This housing holds the front bearings of a lathe spindle in its cast headstock and keeps them cool. Stations run rearward from the headstock's front face.

- Headstock: bore 220 H5, 59 mm deep; six M8 threads on a 235 mm circle. Further back the room is 200 mm across and ends at 95.
- Bearings: outer rings 150 mm, stacked from -7 to 82. A 139 mm ring turns close behind them.
- Front cap: flange 188 x 7 mm, spigot 150 mm, four M6 screws on 176 mm. It clamps the outer rings.
- Water: 7 l/min at 22 °C and up to 3 bar, from a G1/8 fitting on top. It leaves through a 7 mm hole in the headstock's bore at 26.
- Loads: 9.7 kN radial, 4 kN axial either way.
- Cutting fluid strikes the front. The housing must come out for bearing changes.
- Yearly need: 400.

Water has to pass close to the bearings without reaching them. I cut a cavity 20 wide and 18 deep into the spigot, centred at 26, where the headstock's outlet is. The headstock's bore closes it, and an O-ring groove on each side seals it. That leaves 17 of solid wall round the bearings. Drillings lead from the top port into the cavity; one at the bottom drains it before the housing is drawn.

The spigot is ground to its measured bore with 0.01 of play at most, since play here would shift the spindle. At the rear a lip 6 thick, bored 140, stops the bearings and clears the turning ring. At 4 kN it sees 4,000 / (π x 150 x 6), about 1.4 MPa. The cap's four screws press the rings onto it too, with about 9 kN each. With all 36 kN added it sees 40,000 / (π x 150 x 6), about 14 MPa, which is still little for steel.

The part weighs about 12 kg, but a solid 260 bar of its length weighs 43, so it is forged in 42CrMo4, then turned and ground. The chiller's water carries an inhibitor, so it doesn't rust the bare steel. Two M8 jacking holes push it out.

The part in CadQuery (millimetres):

```python
"""Front housing, built along z toward the rear, with x pointing up.

z = 0 is the flange's front face, 16 ahead of the headstock's front face.
Stations (_X) count from 4 behind the headstock's front face, so they are 4 less than the brief's.
"""

import cadquery as cq

SNUG = 0.01  # most play of the spigot, which is ground to suit its measured bore
EDGE = 1
CORD_GROOVE = 4
CORD_SINK = 5
PITCH = {4: 0.7, 5: 0.8, 6: 1, 8: 1.25, 10: 1.5, 12: 1.75}
CLEARANCE = {4: 4.5, 5: 5.5, 6: 6.6, 8: 9, 14: 16}
HEAD = {4: 7, 5: 8.5, 6: 10, 8: 13}
THREAD_L = 12  # usual depth of the small blind threads
PORT_D, PORT_PITCH, PORT_DEPTH, PORT_SEAT = 9.73, 0.907, 8.5, 18  # ISO 228 G1/8
PLUG_D = 10
PLUG_PITCH = 1
PLUG_DEPTH = 11
GALLERY_D = 7
FRONT_SEAT_X = -4
INLET_X = -12
FRONT_BORE = 220
GRINDING_RELIEF = (0.3, 2.5)
CAP_FLANGE_D = 188
CAP_FLANGE_T = 7
FLANGE_X, FLANGE_D = -20, 260
CAP_SCREWS, FLANGE_SCREWS, JACK_HOLES, JACK_THREAD = (176, 4, 63), (235, 6, 30), (238, 2, 120), 8
COOLANT_DRAIN, DRAIN_THREAD = (202, 1, 180), 6  # the drain screw's hole, at the bottom and outside the cap's flange
HEAD_SINK = 9  # depth of the M8 screws' counterbores
FRONT_ROLLER = (100, 150, 37)
THRUST = (100, 150, 24)
FRONT_ROLLER_X = -11
SPACER_L = 4
SHIELD_L = 7
SPACER_X = FRONT_ROLLER_X + FRONT_ROLLER[2]
THRUST_X = SPACER_X + SPACER_L + THRUST[2]  # where the pair's backs meet
SHIELD_X = THRUST_X + THRUST[2]
FRONT_NUT_X = SHIELD_X + SHIELD_L
OUTER_LAND_D = 140
CAVITY_X, CAVITY_W, CAVITY_D, FEED_CIRCLE = 22, 20, 184, 200
DRAIN_DRILLING = (DRAIN_THREAD - PITCH[DRAIN_THREAD], CAVITY_X - CAVITY_W / 2 - FLANGE_X + 1)  # diameter and depth
FRONT_SEALS_X, SPIGOT_END_X, SLEEVE_D = (5, 41), 50, 176


def section(zero, *corners):
    """Half section of a round piece, from corners given as (diameter, station)."""
    return cq.Workplane("XZ").polyline([(d / 2, x - zero) for d, x in corners]).close()


def band(inner, outer, z, width):
    """Half section of a groove or ring that is centred on z."""
    return section(-z, (inner, -width / 2), (outer, -width / 2), (outer, width / 2), (inner, width / 2))


def undercut(d, z, way):
    """Half section of the grinding relief in a seat of diameter d, which runs from its shoulder at z that way."""
    depth, width = GRINDING_RELIEF
    return band(d - 2 * depth, d + 2 * depth, z + way * width / 2, width)


def seal_groove(bore, z):
    return band(bore - CORD_SINK, bore, z, CORD_GROOVE)


def cylinder(d, depth):
    return cq.Workplane("XY").circle(d / 2).extrude(depth)


def drilled(d, depth):
    """A blind hole above z = 0, with the drill's point."""
    return section(0, (0, 0), (d, 0), (d, depth), (0, depth + 0.3 * d)).revolve()


def tapped(d, depth, pitch=None):
    """A blind thread above z = 0; the core hole runs three pitches further."""
    pitch = pitch or PITCH[d]
    return drilled(round(d - pitch, 1), depth + 3 * pitch).union(cylinder(d, depth))


def sunk(d, sink, depth):
    """Counterbore and clearance hole for a cap screw, above z = 0."""
    return cylinder(HEAD[d] + 1, sink).union(cylinder(CLEARANCE[d], depth))


def forward(pattern, z, hole):
    """The hole at each place of a pattern on a face that looks toward the nose."""
    circle, count, first = pattern
    return (
        cq.Workplane("XY", origin=(0, 0, z))
        .polarArray(circle / 2, first, 360, count)
        .eachpoint(lambda place: hole.val().moved(place), True)
    )


INLET_SEAT_R = FLANGE_D / 2 - 0.5
INLET_DRILLING = (GALLERY_D + 1, INLET_SEAT_R - FEED_CIRCLE / 2 + 1)  # diameter and depth

zero, seat, spigot = FLANGE_X, FLANGE_X + CAP_FLANGE_T, FRONT_BORE - SNUG
bore, recess, end = FRONT_ROLLER[1], CAP_FLANGE_D + 0.5, FRONT_NUT_X - EDGE

housing = section(
    zero, (recess, FLANGE_X), (FLANGE_D - 2 * EDGE, FLANGE_X), (FLANGE_D, FLANGE_X + EDGE), (FLANGE_D, FRONT_SEAT_X - EDGE / 2),
    (FLANGE_D - EDGE, FRONT_SEAT_X), (spigot, FRONT_SEAT_X), (spigot, SPIGOT_END_X - 2), (spigot - 2 * EDGE, SPIGOT_END_X),
    (SLEEVE_D, SPIGOT_END_X), (SLEEVE_D, end - EDGE), (SLEEVE_D - 2 * EDGE, end), (OUTER_LAND_D, end), (OUTER_LAND_D, SHIELD_X),
    (bore, SHIELD_X), (bore, seat + EDGE / 2), (bore + EDGE, seat), (recess, seat)).revolve()
housing = housing.cut(band(CAVITY_D, FRONT_BORE, CAVITY_X - zero, CAVITY_W).revolve())
for x in FRONT_SEALS_X:
    housing = housing.cut(seal_groove(FRONT_BORE, x - zero).revolve())
housing = (
    housing
    .cut(undercut(spigot, FRONT_SEAT_X - zero, 1).revolve())
    .cut(undercut(bore, SHIELD_X - zero, -1).revolve())
    .cut(forward(FLANGE_SCREWS, 0, sunk(8, HEAD_SINK, FRONT_SEAT_X - zero)))
    .cut(forward(JACK_HOLES, 0, cylinder(JACK_THREAD, FRONT_SEAT_X - zero)))
    .cut(forward(COOLANT_DRAIN, 0, drilled(*DRAIN_DRILLING)))
    .cut(forward(COOLANT_DRAIN, 0, tapped(DRAIN_THREAD, THREAD_L)))
    .cut(forward(CAP_SCREWS, CAP_FLANGE_T, tapped(6, THREAD_L)))
)

# coolant inlet
inlet = (INLET_SEAT_R, 0, INLET_X - zero)
housing = housing.cut(
    cq.Workplane("XY", origin=inlet).box(2, 2 * PORT_SEAT, PORT_SEAT, centered=(False, True, True))
)
for hole in (tapped(PORT_D, PORT_DEPTH, PORT_PITCH), drilled(*INLET_DRILLING)):
    housing = housing.cut(hole.rotate((0, 0, 0), (0, 1, 0), -90).translate(inlet))

feed = (FEED_CIRCLE / 2, 0, SPIGOT_END_X - zero)
for hole in (drilled(GALLERY_D, SPIGOT_END_X - INLET_X), tapped(PLUG_D, PLUG_DEPTH, PLUG_PITCH)):
    housing = housing.cut(hole.rotate((0, 0, 0), (1, 0, 0), 180).translate(feed))

result = housing
```
